A cleaning robot's belt track runs between two frame sides 74 mm apart. This is the outer side, removed to change the belt. Positions are x aft and z up from the drive axle.

- Drive bearing cup: 20 mm pilot at 0, 0; four M3 screws, 14 mm from it along x and z.
- Idler axle: M8 bolt at x 672, adjustable 10 mm each way.
- Tension jack: M4 screws at x 636, z ±10. End-of-travel screw: M4 at x 695.
- Frame spacers, 8.4 mm tips: x 79, 339, 599; z −2.
- Pivot shafts, M6 screws: x 170, 243, 435, 508; z −8.
- Stop pins, 5 mm tips: x 152, 261, 417, 526; z −12.
- The idler pulls with 436 N toward the drive axle.
- The glass lies at z −56; stay 10 mm clear.
- Outdoors and wet, handled by hand.
- 400 a year.

All the interfaces lie within a narrow band, so the part is a flat strip with round ends, 724 × 36 mm. It is laser-cut from 6 mm aluminium 6061-T6, which gives the M4 screws 6 mm of thread without inserts.

The narrowest section is across the bearing seat: 36 − 20 − 2 × 3.4 = 9.2 mm, times 6 mm, is 55 mm². The 436 N gives 8 MPa there. Six windows, 15 mm high, take out weight along the middle.

Only the bearing seat is reamed. The spacer tips get 0.2 mm of play and the stop pins 0.3 mm, so the plate slips over all of them at once. The idler gets a slot 8.5 mm wide with 20 mm of travel.

The cut edges are broken by 0.3 mm for the hands. The plate is powder-coated, with the seat, the threads and the holes for spacers and stop pins masked: 0.08 mm of powder on the wall would leave the spacer tips only 0.04 mm of play.

The model, in build123d:

```python
"""Side plate, lying flat: X points forward and Y up, and the drive axle is at X 334, Y 56."""

from math import cos, radians, sin, tan
from build123d import *

X, Y, Z = Vector(1, 0, 0), Vector(0, 1, 0), Vector(0, 0, 1)
PITCH = {3: 0.5, 4: 0.7, 5: 0.8, 6: 1, 8: 1.25, 10: 1.5}  # ISO 261 coarse
CLEAR = {3: 3.4, 4: 4.5, 5: 5.5, 6: 6.6, 8: 9}  # ISO 273 medium


def polar(length, angle):
    return Vector(length * cos(radians(angle)), length * sin(radians(angle)))


def frame(at, z, x=None):
    """A place whose Z points along z."""
    z = Vector(z)
    return Location(Plane(Vector(at), x_dir=x or (X if abs(z.X) < 1e-6 else Y), z_dir=z))


def plain(at, along, d, depth, **more):
    return dict(at=tuple(Vector(at)), along=tuple(Vector(along)), d=d, depth=depth, **more)


def tapped(at, along, m, depth, blind=True, pitch=None):
    """A thread of that depth; a blind hole is drilled three pitches deeper."""
    lead = pitch or PITCH[m]
    return plain(at, along, round(m - lead + 0.01, 1), depth + 3 * lead * blind, tap=m, tap_depth=depth, pitch=lead, blind=blind)


def reamed(at, along, d, depth, blind=False):
    return plain(at, along, round(d - 0.2, 1) if d < 13 else d - 0.5, depth + 0.5 * blind, ream=d, ream_depth=depth, blind=blind)


def ring_of(radius, count=4, start=0):
    return [polar(radius, start + 360 * k / count) for k in range(count)]


AXLE_Z, DRIVE_X, WHEELBASE = 56, 334, 672
IDLER_X = DRIVE_X - WHEELBASE
PLATE_T = 6
PLATE_H = 36
PLATE_REAR_X = -372
GEAR_X = -5  # middle of the running gear
FRAME_XS, FRAME_Z = [GEAR_X + k * 260 for k in (-1, 0, 1)], 54
WINDOW_H, WINDOWS = 15, [(48, 63), (133, 42), (217, 60)]  # from the middle, length
TENSION_TRAVEL, TAIL_SCREW_X = 20, IDLER_X - 23  # the screw marks the end of the idler's travel
SEAT_X = IDLER_X + 36
SEAT_SCREW = 10
CUP_SCREW_R = 14
CUP_PILOT = 20
SPACER_TIP = (8.4, 4)
BOGIE_XS = [GEAR_X + k * 132.5 for k in (-1, 1)]
PIVOT_DX = 36.5
PIVOT_Z = 48
STOP_PIN_AT = Vector(-18, -4)
STOP_PIN_TIP = (5, PLATE_T - 0.5)
PIVOT_XS = [x + k * PIVOT_DX for x in BOGIE_XS for k in (-1, 1)]
PLATE_DRILLING = [reamed((DRIVE_X, AXLE_Z, PLATE_T), -Z, CUP_PILOT, PLATE_T),
                  *[plain((DRIVE_X + p.X, AXLE_Z + p.Y, PLATE_T), -Z, CLEAR[3], PLATE_T) for p in ring_of(CUP_SCREW_R)],
                  *[tapped((SEAT_X, AXLE_Z + k * SEAT_SCREW, PLATE_T), -Z, 4, PLATE_T, False) for k in (-1, 1)],
                  tapped((TAIL_SCREW_X, AXLE_Z, PLATE_T), -Z, 4, PLATE_T, False)]
STOP_PIN_XS, STOP_PIN_Z = [x + k * (PIVOT_DX - STOP_PIN_AT.X) for x in BOGIE_XS for k in (-1, 1)], PIVOT_Z + STOP_PIN_AT.Y


def outline(points):
    """A face through corners (x, y), or (x, y, radius) where they are rounded."""
    corners, runs = [Vector(p[0], p[1]) for p in points], []
    for k, p in enumerate(points):
        at, radius = corners[k], p[2] if len(p) > 2 else 0
        back, on = (corners[k - 1] - at).normalized(), (corners[(k + 1) % len(points)] - at).normalized()
        half = radians(back.get_angle(on)) / 2
        reach = radius / tan(half)
        runs.append((at + back * reach, at + (back + on).normalized() * (radius / sin(half) - radius), at + on * reach) if radius else (at,))
    edges = []
    for run, following in zip(runs, runs[1:] + runs[:1]):
        if len(run) == 3:
            edges.append(Edge.make_three_point_arc(*run))
        if (run[-1] - following[0]).length > 1e-6:
            edges.append(Edge.make_line(run[-1], following[0]))
    face = Face(Wire(edges))
    return face if face.normal_at().Z > 0 else -face


def drill(holes):
    """Cuts holes with their threads, countersinks and drill points."""
    for hole in holes:
        r, depth = hole["d"] / 2, hole["depth"]
        wide, deep = hole.get("tap", hole.get("ream", hole["d"])) / 2, hole.get("tap_depth", hole.get("ream_depth", depth))
        mouth = hole.get("countersink", 2 * wide) / 2
        points = [(0, -0.5), (mouth, -0.5), *([(mouth, 0), (wide, mouth - wide)] if mouth > wide else []), (wide, deep)]
        points += [(r, deep), (r, depth)] if depth > deep else [(r, depth)] if r < wide and hole["blind"] else []
        points.append((0, depth + 0.6 * r * hole.get("blind", False)))
        place = frame(hole["at"], hole["along"]) if abs(hole["along"][1]) < 1e-6 or abs(hole["along"][0]) < 1e-6 else Location(Plane(hole["at"], z_dir=hole["along"]))
        add(Solid.revolve(Plane.XZ * outline(points), 360, Axis.Z).moved(place), mode=Mode.SUBTRACT)


def circles(places, d):
    """Cuts round holes in the open sketch."""
    with Locations(*[tuple(p)[:2] for p in places]):
        Circle(d / 2, mode=Mode.SUBTRACT)


holes = [(FRAME_XS, FRAME_Z, SPACER_TIP[0] + 0.2), (PIVOT_XS, PIVOT_Z, CLEAR[6]), (STOP_PIN_XS, STOP_PIN_Z, STOP_PIN_TIP[0] + 0.3)]
drilling = PLATE_DRILLING

with BuildPart() as piece:
    with BuildSketch():
        nose = DRIVE_X + PLATE_H / 2
        with Locations(((nose + PLATE_REAR_X) / 2, AXLE_Z)):
            SlotOverall(nose - PLATE_REAR_X, PLATE_H)
        for offset, length in WINDOWS:
            with Locations((GEAR_X - offset, AXLE_Z), (GEAR_X + offset, AXLE_Z)):
                SlotOverall(length, WINDOW_H, mode=Mode.SUBTRACT)
        with Locations((IDLER_X, AXLE_Z)):
            SlotCenterToCenter(TENSION_TRAVEL, 8.5, mode=Mode.SUBTRACT)
        for xs, z, d in holes:
            circles([(x, z) for x in xs], d)
    extrude(amount=PLATE_T)
    drill(drilling)

result = piece.part
```
